On a small tracked dumper, a hollow arm at each front corner joins the frame to the track beam. Design the arm's side wall; two make an arm, so 800 are needed a year. With y measured from the machine's centre line and z from the ground, the frame's rail ends against the arm's rear wall at y 25.5 to 31.5, z 30 to 42, and the beam's inner face stands at y 43.5, z 22 to 30. A swivel table ends at y 18.9. Two 1 mm strips close the arm above and below, level with z 42 and z 30 at the frame; each has a tab 3 mm long and 1 mm thick, centred at y 23.3 above and y 25.5 below. Above z 36 the track can wander in to y 36.5. An arm carries up to 30 N upward at y 48.5, shared by its two walls, in damp sand.

The wall has to drop from a high frame to a low beam while it passes beside the track. I cut it from 1 mm stainless 304, which welds well and doesn't rust when sand wears the paint. Laser cutting needs no tool for the cranked outline.

At the frame it is at least 12 mm high, from y 19 to 35.8, so it stays 0.7 mm clear of a wandering track. Below z 36 it slopes out to the beam and ends 7 mm high, from z 23 to 30.

The weakest section runs square to the slope from the lower corner at y 33.5, where 6.15 mm remains. Its middle lies at y 35.4, 13.1 mm from the load. Half the load gives 15 x 13.1 = 197 N mm, and 197 / (6.15² / 6) = 31 MPa, which leaves plenty for shocks.

Two notches, 3.2 mm long and 1.1 mm deep, take the strips' tabs and locate them for welding.

The model, in OpenSCAD:

```openscad
// Front outrigger. One of the two cheeks of the box, drawn flat: x here is the machine's y, and y here is its z.

$fn = 96;

SHEET = 1;
THICK = 2;
TAB_L = 3;
TAB_PLAY = 0.2;  // a laser-cut slot is so much wider and longer than its tab
GAUGE = 97;
BEAM_W = 10;
BEAM_H = 8;
BEAM_Z = 26;
BEAM_TOP = BEAM_Z + BEAM_H / 2;
BEAM_BOTTOM = BEAM_Z - BEAM_H / 2;
FRAME_Y = 31.5;
FRAME_Z = [30, 42];
OUTRIGGER_Y = [19, 35.8];
FRAME_OUT = FRAME_Y + THICK;

BEAM_IN = (GAUGE - BEAM_W) / 2;
FRONT_STRAP = [
    [BEAM_IN, BEAM_TOP],
    [OUTRIGGER_Y[1], 36],
    [OUTRIGGER_Y[1], FRAME_Z[1]],
    [OUTRIGGER_Y[0], FRAME_Z[1]]
];
OUTRIGGER_SOLE = [
    [OUTRIGGER_Y[0], FRAME_Z[0]],
    [FRAME_OUT, FRAME_Z[0]],
    [BEAM_IN, BEAM_BOTTOM + 1]
];

// Tabs that lie to the left of a line, at these distances along it; with play, their slots.
module tabs(start, end, places, depth, length = TAB_L, play = 0) {
    along = end - start;
    translate(start)
        rotate(atan2(along[1], along[0]))
            for (u = places)
                translate([u, depth / 2])
                    square([length + play, depth + play], center = true);
}

module outrigger_cheek() {
    linear_extrude(height = SHEET, center = true)
        difference() {
            polygon(concat(OUTRIGGER_SOLE, FRONT_STRAP));
            tabs(FRONT_STRAP[2], FRONT_STRAP[3], [12.5], SHEET, play = TAB_PLAY);
            tabs(OUTRIGGER_SOLE[0], OUTRIGGER_SOLE[1], [6.5], SHEET, play = TAB_PLAY);
        }
}

outrigger_cheek();
```
